In a hollow rotary joint, the angle of the slow output is read at the far end, behind the motor. This part carries the output's rotation there and shields the cable that runs through the joint. Heights are from the output face.

- Front: the reducer's output has a 9.30 mm bore from 2 to 14 mm, with a shoulder at 2 mm and a 7.75 mm hole beyond it.
- Rear: a 7 g magnetic encoder disc has a 9.30 mm bore from 78 to 83 mm, and a lip that stops at 83 mm.
- Between them, from 21 to 77.5 mm, the motor's shaft turns round the part at up to 1,600 rpm. Its bore is 11 mm.
- A 5 mm cable passes through the middle.
- The disc must neither slip nor run out visibly.
- 20 a year.

A thin tube fits between a 5 mm cable and an 11 mm spinning bore. I take 3/8 inch tube, 9.525 mm outside and 7.75 mm inside. It leaves 2.75 mm over the cable's diameter and 0.74 mm all round to the shaft. Stainless 304 is stiff at this wall and only weakly magnetic, which suits the encoder beside it.

Drawn tube isn't round enough to carry an encoder disc, so both ends are turned true to 9.32 mm. That is 0.02 mm over the 9.30 mm bores, a light press that holds a 7 g disc without keys or glue. The seats run from 2 to 14 mm and from 78 to 83 mm, and the tube is 81 mm long, so its ends meet the shoulder and the disc's lip. Small chamfers of 0.3 mm start each press.

The model, in OpenSCAD:

```openscad
// Yaw cable tube.

$fn = 96;

PRESS = 0.02;  // a pressed shaft is this much over its hole

gear_l = 30;
stator_l = 23;
stator_z = gear_l + 7;
plate_z = stator_z + stator_l + 1;

// 3/8 inch tube, turned true at both seats
TUBE_D = 9.525;
TUBE_BORE = 7.75;
TUBE_SEAT = 9.3;
TUBE_Z = [2, 14];
OUTPUT_SEAT = [17, 22];

// Pressed into the reducer's output; the output encoder's disc is pressed onto its other end.
module tube_profile() {
    seat_r = (TUBE_SEAT + PRESS) / 2;
    foot = TUBE_Z[0];
    sunk = TUBE_Z[1];
    neck = plate_z + OUTPUT_SEAT[0];
    top = plate_z + OUTPUT_SEAT[1];

    polygon([
        [TUBE_BORE / 2, foot],
        [seat_r - 0.3, foot],
        [seat_r, foot + 0.3],
        [seat_r, sunk],
        [TUBE_D / 2, sunk + 1],
        [TUBE_D / 2, neck - 1],
        [seat_r, neck],
        [seat_r, top - 0.3],
        [seat_r - 0.3, top],
        [TUBE_BORE / 2, top]
    ]);
}

rotate_extrude() tube_profile();
```
